The wearer of a powered glove presses this key to cut motor power. It sits in the rear wall of the housing, over a switch on a circuit board. Heights are from the board's top, depths from the switch's face.

- Switch body: 7.5 mm wide, 7.1 mm high. Its plunger is 3.5 mm in diameter, centred 4 mm up, and stands out 1.25 mm.
- Switch's solder tabs: one on each side, 0.3 mm high, 3.7 to 4.7 mm from the switch's middle; they start 0.7 mm behind its face.
- Push: 3.5 N over 0.25 mm.
- Opening in the wall: 12.3 mm wide at the top, 12.7 mm at the board, 10.4 mm high, centred on the switch.
- Wall: outer face 3.1 mm ahead at the key's middle; inner face 0.9 to 2 mm ahead beside the opening.
- The key is found by touch, at least 1.5 mm proud, and cannot be pulled out through the opening.
- Skin contact and sweat.
- Quantity: 1,000 a year.

A soft key can hold itself on the switch, so this one is compression moulded in silicone of 60 Shore A and needs no fastener. A pocket 3.3 mm across stretches over the 3.5 mm plunger.

The face is 12 × 10 mm, which fills the opening with a little play. It stands 5.1 mm ahead of the switch, or 2 mm out of the wall. Its front edge is rounded at 0.6 mm.

Behind the wall, a 1 mm thick ear on each side widens the key to 14.4 mm. That overlaps the opening by at least 0.85 mm a side and keeps the key in.

The back reaches 0.5 mm behind the switch's face, so it is hollowed 1.1 mm deep round the body. The 0.6 mm left in front takes the 0.25 mm travel and the silicone's own give. At 3.5 N the plunger sinks about 3.5 × 0.75 / (3.6 × 3.5) = 0.21 mm into silicone of 60 Shore A (3.6 MPa). The key then needs 0.46 mm, which leaves 0.14 mm to spare. With only 0.4 mm in front, it would meet the body 0.06 mm too soon and take a harder push to close the switch. A softer silicone would give more, so the hardness is part of the order. The pocket still grips 0.65 mm of the plunger.

Round the body the hollow is 8.3 mm wide. At that width all the way down, the pressed key's back would run 0.26 mm onto the switch's solder tabs. So the hollow widens to 10 mm at the board, up to a height of 0.6 mm, which leaves 0.3 mm beside and above each tab. Higher up it stays narrow, to keep 1.85 mm of silicone at each ear's root; 10 mm all the way up would leave 1 mm.

The part in CadQuery (millimetres):

```python
"""Stop button, in silicone of 60 Shore A. A key with an ear behind the wall on each side; it stands along z, with y up.
The origin is the middle of its back: 0.5 behind the switch's face and 5.2 over the board's top."""

import math
import cadquery as cq

SLIGHT = 0.6  # draft of the key's sides
BUTTON_W, BUTTON_H, BUTTON_FACE, BUTTON_PLAY = 12, 10, 85.4, 0.2  # the key stands 2 out of the housing's rear wall; its face, its back and SWITCH_X are places along the glove
BUTTON_BACK, BUTTON_EAR, BUTTON_FLANGE, BUTTON_GRIP = 79.8, 1.2, 1, 0.1
SWITCH_X = 80.3
SWITCH_HALF = 3.75
SWITCH_HIGH = 7.1
TAB_END, TAB_HIGH = 4.7, 0.3  # the switch's solder tabs: how far they reach from its middle, and over the board
BUTTON_GIVE = 0.21  # how far the plunger sinks into the silicone before the switch closes
PLUNGER_D, PLUNGER_OUT, PLUNGER_Z, BUTTON_TRAVEL = 3.5, 1.25, 4, 0.25


def lean(height, angle=SLIGHT):
    return height * math.tan(math.radians(angle))


def button_hollow():
    """The room for the switch's body in the key's back, wider at the board for its solder tabs, and the pocket that grips its plunger."""
    low, face = -BUTTON_H / 2 - BUTTON_PLAY, SWITCH_X - BUTTON_BACK
    z0, z1 = -1, face + BUTTON_TRAVEL + BUTTON_GIVE + 0.14

    def corners(z):
        """The room's outline at the height z; it has its nominal size at the switch's face."""
        by = -lean(z - face, 2)
        half, wide = SWITCH_HALF + 0.4 + by, TAB_END + 0.3 + by
        bottom, step, top = low - 1 - by, low + TAB_HIGH + 0.3 + by, low + SWITCH_HIGH + 0.4 + by
        return [(-wide, bottom), (wide, bottom), (wide, step), (half, step), (half, top), (-half, top), (-half, step), (-wide, step)]

    room = (
        cq.Workplane("XY", origin=(0, 0, z0))
        .polyline(corners(z0)).close()
        .workplane(offset=z1 - z0)
        .polyline(corners(z1)).close()
        .loft(ruled=True)
    )
    pocket = (
        cq.Workplane("XY")
        .center(0, low + PLUNGER_Z)
        .circle(PLUNGER_D / 2 - BUTTON_GRIP)
        .extrude(face + PLUNGER_OUT)
    )
    return room.union(pocket)


def button_outside():
    flange = cq.Sketch().rect(BUTTON_W + 2 * BUTTON_EAR, BUTTON_H).vertices().fillet(0.8).reset()
    stem = cq.Sketch().rect(BUTTON_W, BUTTON_H).vertices().fillet(0.8).reset()
    key = (
        cq.Workplane("XY")
        .workplane(offset=BUTTON_FLANGE)
        .placeSketch(stem)
        .extrude(BUTTON_FACE - BUTTON_BACK - BUTTON_FLANGE, taper=SLIGHT)
    )
    return (
        cq.Workplane("XY")
        .placeSketch(flange)
        .extrude(BUTTON_FLANGE)
        .union(key)
        .faces(">Z").edges().fillet(0.6)
    )


result = button_outside().cut(button_hollow())
```
